Where a robot's upper arm ends, only two aluminium plates, 2 mm thick, carry on to the elbow, one on each side. They are weak sideways, and I'd like each backed up on its outer face.

From the elbow's axis, the arm's wooden sides stop 45 mm back, and a screw head 5.5 mm across sits on the plate 53 mm back. An M4 pivot screw passes through at the axis, with a 9 mm washer under its head or nut. A steel stop pin moves inside the plate and ends 0.5 mm below its outer face, so nothing may project inward. The elbow motor's steel bracket lies across the arm's back, 5.8 mm above the line from shoulder to elbow. It overhangs each plate by 4 mm and ends 41.5 mm before the axis.

If the arm's turning motor stalls against an obstacle, the can end is pushed sideways with about 3 N at full reach, and 5.5 N with the forearm bent down, 274 mm beyond the elbow. Twenty pieces a year, used indoors.

Thickness is what a thin plate lacks, and wood adds it with little weight. This is 4 mm plywood, routed, and glued flat to the aluminium. With plywood at 8 GPa, the pair is about seven times as stiff sideways as the 2 mm plate alone.

It begins 48 mm before the axis and runs 15 mm past it, so that it laps the arm's wooden sides by 3 mm and still clears the screw head by 2 mm. If it ended 2 mm short of the wood, the thin plate would stand alone there, and over its free 45 mm the gain would fall from seven times to about four. It is about 23 mm wide at the pivot and narrows to about 16 mm toward the arm, where its edge stays 0.5 mm under the motor's bracket. The inner face is plain, so the stop pin keeps its 0.5 mm.

A 4.5 mm hole passes the pivot screw, and the washer bears on the wood around it. With no countersink or step, the same piece turns over for the other side.

The part in CadQuery (millimetres):

```python
"""Cheek. x runs along the arm from the shoulder, with the elbow's axis at x = 205; y points to the arm's back."""

from math import asin, cos, degrees, radians
import cadquery as cq

PLY = 4
M4_CLEAR = 4.5
BRACKET_H = 23
MODULE = 1.5
TEETH = 25
SHIFT = 0.3  # profile shift of the elbow's worm wheel, for thick roots
WORM_PITCH_D = 19
LEAD_ANGLE = degrees(asin(MODULE / WORM_PITCH_D))
GEAR_PITCH_D = MODULE * TEETH / cos(radians(LEAD_ANGLE))
CENTRES = round((GEAR_PITCH_D + WORM_PITCH_D) / 2 + SHIFT * MODULE, 1)
UPPER_L = 205
SEAT_W = CENTRES - BRACKET_H  # the arm's back, which carries the elbow motor
CHEEK_U = (157, 220)  # laps the arm's wooden sides, which end at 160


def make_cheek():
    start, end = CHEEK_U
    return (
        cq.Workplane("XY")
        .polyline([(start, -11), (end, -11), (end, 13), (UPPER_L - 10, 12), (start + 11, SEAT_W - 0.5), (start, SEAT_W - 0.5)])
        .close()
        .extrude(PLY)
        .faces(">Z")
        .workplane(origin=(UPPER_L, 0, PLY))
        .hole(M4_CLEAR)
    )


result = make_cheek()
```
